A tug of 100 N on the cable must reach the gauge's metal housing without stretching plastic; this part makes the bridge. It must also connect the plug's shell electrically to the housing.

Positions are from the gauge's axis, y up and x to the left as seen from the front. The plug's flange bears on the back. Its shell, a D of 17.9 by 9.3 with the wide side down, passes through at (0, −3.8), and 2.84 post studs at (±12.5, −3.8). Two M2 countersunk screws, heads 4.48, at (±17.8, −5.7) lead into the housing; a flat panel 1.0 thick covers them. The 6.3 studs pass panel and plate and need at least 3.7 mm in the plug's thread.

Also passing: a 3.5 jack nose at (−15.3, 5.65), a 1.1 pin at (16.3, 4.8), and a light pipe at (17.2, −0.8), 2.8 across with a square upper half, which must not turn. Recess: 42.5 by 25.5, bowed, centred at y −1.25. Yearly need 10,000.

The part is flat and full of holes, so it is laser-cut from 5052-H32 sheet and then countersunk. It stays bare, because an anodised film would break the earth path.

Thickness is 1.2 mm. The countersinks are 0.94 deep and leave a small land, so the heads sit flush under the panel. The studs keep 6.3 − 1.0 − 1.2 = 4.1 mm of thread.

Each side carries 50 N over the 5.3 mm from post to screw, or 265 N·mm. Beside the D opening about 14 mm of metal remains, with a modulus of 3.4 mm³: 78 MPa, under half the yield.

The outline stays 0.25 mm inside the recess. The D opening clears the shell by 0.3 mm. The light pipe's hole is round below and square above, which keys it.

The part in FreeCAD (millimetres):

```python
"""Plug plate. Carries the plug, and joins its shell to the metal housing.

The origin is on the gauge's axis. The front face lies down, at z = 0.
"""

import math
import FreeCAD as App
import Part
from FreeCAD import Vector

WIDTH, HEIGHT = 45, 25.5
BOW_R, SIDE_R, CORNER_R = 104, 56, 0.5
SWELL = 2.5  # the outline reaches this much further down than up
TIE_X = 17.8
TIE_UP = -5.7
TIE_HEAD = 4.48
TIE_CLEAR = 2.6
TIES = [(TIE_X, TIE_UP), (-TIE_X, TIE_UP)]
CAP_L = 19.5
RIM = 1
DRAFT = 0.6
CAP_REACH = CAP_L + 3  # the draft of the plastic cap around the recess is counted over this length
CAP_TAPER = CAP_REACH * math.tan(math.radians(DRAFT))
PANEL_PLAY = 0.15
PLUG_PLATE_T, PLUG_PLATE_CLEAR = 1.2, 0.25
ADJ = (16.3, 4.8)
ADJ_D = 1.5
LAMP, LAMP_D = (17.2, -0.8), 3
JACK, JACK_HOLE = (-15.3, 5.65), 4.2
PLUG_UP, POST_PITCH = -3.8, 25
SHELL_W = 16.9
SHELL_H = 8.3
SHELL_R = 2.6
SHELL_T = 0.5
SHELL_LEAN = 10
POST_THREAD = 2.84
POSTS = [(POST_PITCH / 2, 0), (-POST_PITCH / 2, 0)]


def corner(inset, reach, sx, sy):
    """Start, middle and end of a corner's round, from the side to the bow."""
    side = Vector(WIDTH / 2 - SIDE_R, 0, 0)
    bow = Vector(0, reach - BOW_R, 0)
    side_r = SIDE_R - inset
    bow_r = BOW_R - inset

    # the round's centre lies CORNER_R inside both arcs
    line = bow - side
    d = line.Length
    along = (d**2 + (side_r - CORNER_R)**2 - (bow_r - CORNER_R)**2) / (2 * d)
    out = math.sqrt((side_r - CORNER_R)**2 - along**2)
    centre = side + line * (along / d) + Vector(-line.y, line.x, 0) * (out / d)

    to_side = (centre - side).normalize()
    to_bow = (centre - bow).normalize()
    middle = (to_side + to_bow).normalize()
    points = [centre + way * CORNER_R for way in (to_side, middle, to_bow)]
    return [Vector(sx * p.x, sy * p.y, 0) for p in points]


def section(inset=0, swell=0):
    """The housing's outline, drawn in by inset."""
    top, bottom, side = HEIGHT / 2, HEIGHT / 2 + swell, WIDTH / 2 - inset
    top_right = corner(inset, top, 1, 1)
    top_left = corner(inset, top, -1, 1)
    bottom_left = corner(inset, bottom, -1, -1)
    bottom_right = corner(inset, bottom, 1, -1)
    arcs = [
        top_right,
        (top_right[2], Vector(0, top - inset, 0), top_left[2]),
        top_left[::-1],
        (top_left[0], Vector(-side, 0, 0), bottom_left[0]),
        bottom_left,
        (bottom_left[2], Vector(0, inset - bottom, 0), bottom_right[2]),
        bottom_right[::-1],
        (bottom_right[0], Vector(side, 0, 0), top_right[0]),
    ]
    return Part.Face(Part.Wire([Part.Arc(*points).toShape() for points in arcs]))


def shell_outline(grow=0):
    """The D of the plug's shell, wide side down."""
    # drawn through the centres of the corners, then grown by their radius
    y = SHELL_H / 2 - SHELL_R
    low = SHELL_W / 2 - SHELL_R
    high = low - 2 * y * math.tan(math.radians(SHELL_LEAN))
    centres = Part.makePolygon([
        Vector(-low, -y, 0),
        Vector(low, -y, 0),
        Vector(high, y, 0),
        Vector(-high, y, 0),
        Vector(-low, -y, 0),
    ])
    return Part.Face(centres).makeOffset2D(SHELL_R + grow)


def pipe_key(d):
    """Round below and square above, so that the light pipe's mirror faces the lamps."""
    r = d / 2
    left, right = Vector(-r, 0, 0), Vector(r, 0, 0)
    top_right, top_left = Vector(r, r, 0), Vector(-r, r, 0)
    return Part.Face(Part.Wire([
        Part.Arc(left, Vector(0, -r, 0), right).toShape(),
        Part.makeLine(right, top_right),
        Part.makeLine(top_right, top_left),
        Part.makeLine(top_left, left),
    ]))


up = Vector(0, 0, PLUG_PLATE_T)
plate = section(CAP_TAPER + RIM + PLUG_PLATE_CLEAR, SWELL).extrude(up)

cuts = [shell_outline(SHELL_T + 2 * PANEL_PLAY).extrude(up).translated(Vector(0, PLUG_UP, 0))]
for x, y in POSTS:
    cuts.append(Part.makeCylinder(POST_THREAD / 2 + PANEL_PLAY, PLUG_PLATE_T, Vector(x, PLUG_UP + y, 0)))
for (x, y), d in ((ADJ, ADJ_D + 2 * PLUG_PLATE_CLEAR), (JACK, JACK_HOLE + 2 * PLUG_PLATE_CLEAR), *[(tie, TIE_CLEAR) for tie in TIES]):
    cuts.append(Part.makeCylinder(d / 2, PLUG_PLATE_T, Vector(x, y, 0)))
cuts.append(pipe_key(LAMP_D).extrude(up).translated(Vector(*LAMP, 0)))

# 90 degree countersinks, open at the underside
for x, y in TIES:
    cuts.append(Part.makeCone(TIE_HEAD / 2, 0, TIE_HEAD / 2, Vector(x, y, 0)))

result = plate.cut(cuts)
Part.show(result)
```
